Design the spindle that carries a robot's arm on its deck bearing. Heights are from the bearing's top face, upward positive.

- Bearing: inner ring 40 × 48 mm, 10 mm wide. A hub with a 39.96 mm pilot enters it from below up to −8.2 and clamps the ring.
- Deck: a 56 mm bore from 0 to 6, where the deck ends. A rotary O-ring of 1.5 mm cord must seal here.
- Arm column: stands at +12 on a foot of 31 × 58 mm, with a pilot 21.96 mm across and 2 mm long. The foot is laid in sealant, as the screw holes under it lead past the O-ring into the hull.
- Four M4 screws from the hub to the column, at x ±8, y ±13.
- A slip ring capsule, 21.9 mm across, on the axis from −9.7 to +9.8.
- An M2.5 accessory thread under the column's level at x −27, y −11.
- Loads: 103 N m tilting forward, 45 N m slewing.
- Outdoors in rain; 400 a year.

Bearing journal, seal groove and column seat must run true to each other, so the spindle is turned from 7075-T6 bar and only its holes are made on the mill.

The 40 mm journal stops at −8.1, just short of the hub's pilot, so the screws clamp the bearing ring and not the spindle's end. A 48 mm shoulder, 0.6 mm high, touches the inner ring alone.

In the deck's bore the neck is 55.3 mm across, so only rubber touches. The groove's floor is 53.5 mm, which squeezes the 1.5 mm cord by 0.25.

A disc 72 mm across and 5 mm thick carries the column and runs 1 mm above the deck, with a 4 mm chamfer on its rim. The 22 mm bore takes the capsule and the column's pilot. It leaves 2.0 mm of metal inside the screw holes and 2.5 mm outside them.

Under the tilting load the two rear screws take about 103/0.042/2 = 1.2 kN each.

CAD program (CadQuery, mm):

```python
"""Turret spindle. The bearing's top lies on z = 0."""

import cadquery as cq

CLEAR = {2: 2.4, 2.5: 2.9, 3: 3.4, 4: 4.5, 5: 5.5, 6: 6.6}  # ISO 273 clearance holes
EDGE = 0.3
SEAL_GAP = 0.7  # on the diameter beside a rotary O-ring, so that only the rubber touches
DECK_BOSS = 57
DECK_CEILING = 41
TURRET_BEARING_BORE, TURRET_BEARING_WIDTH = 40, 10
TURRET_DISC_D, TURRET_DISC_T, TURRET_DISC_SCREW, TURRET_LAND, SLIP_RING_D = 72, 5, (-27, -11), 56, 22
TURRET_BOLTS, PILOT_L = [(x, y) for x in (-8, 8) for y in (-13, 13)], 1.8

disc = DECK_BOSS + 1 - DECK_CEILING - TURRET_BEARING_WIDTH
top = disc + TURRET_DISC_T
bottom = PILOT_L + 0.1 - TURRET_BEARING_WIDTH

# Radii
bore = SLIP_RING_D / 2
shaft = TURRET_BEARING_BORE / 2
shoulder = shaft + 4
land = (TURRET_LAND - SEAL_GAP) / 2
groove = (TURRET_LAND - 2.5) / 2
rim = TURRET_DISC_D / 2

profile = [
    (bore + EDGE, bottom),
    (shaft - EDGE, bottom),
    (shaft, bottom + EDGE),
    (shaft, 0),
    (shoulder, 0),
    (shoulder, 0.6),
    (land - EDGE, 0.6),
    (land, 0.6 + EDGE),
    # O-ring groove
    (land, 2 - EDGE),
    (land - EDGE, 2),
    (groove, 2),
    (groove, 4),
    (land - EDGE, 4),
    (land, 4 + EDGE),
    # disc
    (land, disc),
    (rim - EDGE, disc),
    (rim, disc + EDGE),
    (rim, top - 4),
    (rim - 4, top),
    # slip ring bore
    (bore + EDGE, top),
    (bore, top - EDGE),
    (bore, bottom + EDGE),
]

spindle = (
    cq.Workplane("XZ")
    .polyline(profile)
    .close()
    .revolve(360, (0, 0), (0, 1))
    .copyWorkplane(cq.Workplane("XY", origin=(0, 0, top)))
    .pushPoints(TURRET_BOLTS)
    .hole(CLEAR[4])
    .copyWorkplane(cq.Workplane("XY", origin=(0, 0, top)))
    .pushPoints([TURRET_DISC_SCREW])
    .hole(2.5, TURRET_DISC_T)  # accessory hole, closed by a screw
)

result = spindle
```
